The cameras of an outdoor robot sit in an aluminium tube, closed at each end by a flat plate. We need the seal between tube and plate, the same at both ends.

Datum is the middle of the tube's end. Outside it is 170 mm wide and 102 mm high, with corners of 4 mm radius, and its walls are 2.5 mm. Six ribs of 10 x 10 mm, in the corners and at the middle of top and bottom, take M4 screws at x -80, 0 and 80, 46 mm above and below the middle. The plates are to end up 1.2 mm from the tube. The front plate has window openings that come within 5 mm of the tube's upper edge.

It must stay tight in rain and dust from -20 to +50 °C, and survive being opened for service. 600 a year.

The end faces are cut flat, so a thin flat gasket seals without a groove. I take EPDM, for the weather, in 1.5 mm sheet: at the 1.2 mm wanted it is squeezed by a fifth.

The outline follows the tube, but the band is 4 mm wide where the wall is only 2.5 mm. The extra 1.5 mm hangs inward. It makes the strip easier to handle, and still covers the wall if the gasket slips a little. It can't be much wider, because the windows begin 5 mm from the edge.

At the ribs it widens to their full 10 mm, with holes of 6 mm. Each holds a bought stainless steel ring of 6 x 4.3 mm, 1.2 mm thick, pressed in before the gasket is fitted. The screws then pass through the rings and hold the gasket in place during assembly. Outline and holes come off one steel-rule die, and the shape is symmetrical, so it can't be fitted the wrong way round.

The rings stop the plates at 1.2 mm. An M4 screw tightened to 1.5 N m pulls about 1.9 kN. With plain 4.5 mm holes and no rings, six of them put some 7 MPa on the 1600 mm² of rubber between the metal, where a fifth's squeeze takes only 1 to 2 MPa: the gasket is crushed. With the rings, 1530 mm² of rubber is left there, and its squeeze takes at most 3 kN of the screws' 11 kN, so the plates do come down onto the rings, which bear the rest. There are 2 mm of rubber round each ring.

CAD program (CadQuery, mm):

```python
"""Case gasket.

X runs across the tube, Y up it and Z through the rubber. Y counts from the ground under the robot, so the middle of the tube's end is at (0, 966)."""

import cadquery as cq

TRAY_Z = 912
TRAY_T = 3
CASE_HALF = 85
CASE_H = 102
CASE_RIB = 10
CASE_GASKET = (1.5, 1.2)
SPACER_RING = (6, 4.3, CASE_GASKET[1])  # steel, one in each hole, to stop the plate: outside, bore and thickness


def both_sides(half):
    """A symmetric outline from its right half."""
    return [*half, *[(-u, v) for u, v in half[::-1]]]


CASE_BOTTOM = TRAY_Z + TRAY_T
CASE_TOP = CASE_BOTTOM + CASE_H
CASE_PORTS = [(side * (CASE_HALF - CASE_RIB / 2), z) for side in (-1, 0, 1) for z in (CASE_BOTTOM + CASE_RIB / 2, CASE_TOP - CASE_RIB / 2)]


def case_section(wall, length):
    """The case's section, as (x, y), extruded to a length."""
    rib, side = CASE_RIB, CASE_HALF - CASE_RIB
    low = [(rib / 2, CASE_BOTTOM + rib), (rib / 2, CASE_BOTTOM + wall), (side, CASE_BOTTOM + wall), (side, CASE_BOTTOM + rib), (CASE_HALF - wall, CASE_BOTTOM + rib)]
    opening = (
        cq.Workplane("XY")
        .polyline(both_sides([*low, *[(x, CASE_BOTTOM + CASE_TOP - z) for x, z in low[::-1]]]))
        .close()
        .extrude(length)
        .edges("|Z")
        .fillet(1.5)
    )
    return (
        cq.Workplane("XY")
        .center(0, (CASE_BOTTOM + CASE_TOP) / 2)
        .rect(2 * CASE_HALF, CASE_H)
        .extrude(length)
        .edges("|Z")
        .fillet(4)
        .cut(opening)
    )


gasket = (
    case_section(4, CASE_GASKET[0])
    .faces(">Z")
    .workplane(origin=(0, 0, 0))
    .pushPoints(CASE_PORTS)
    .hole(SPACER_RING[0])
)

result = gasket
```
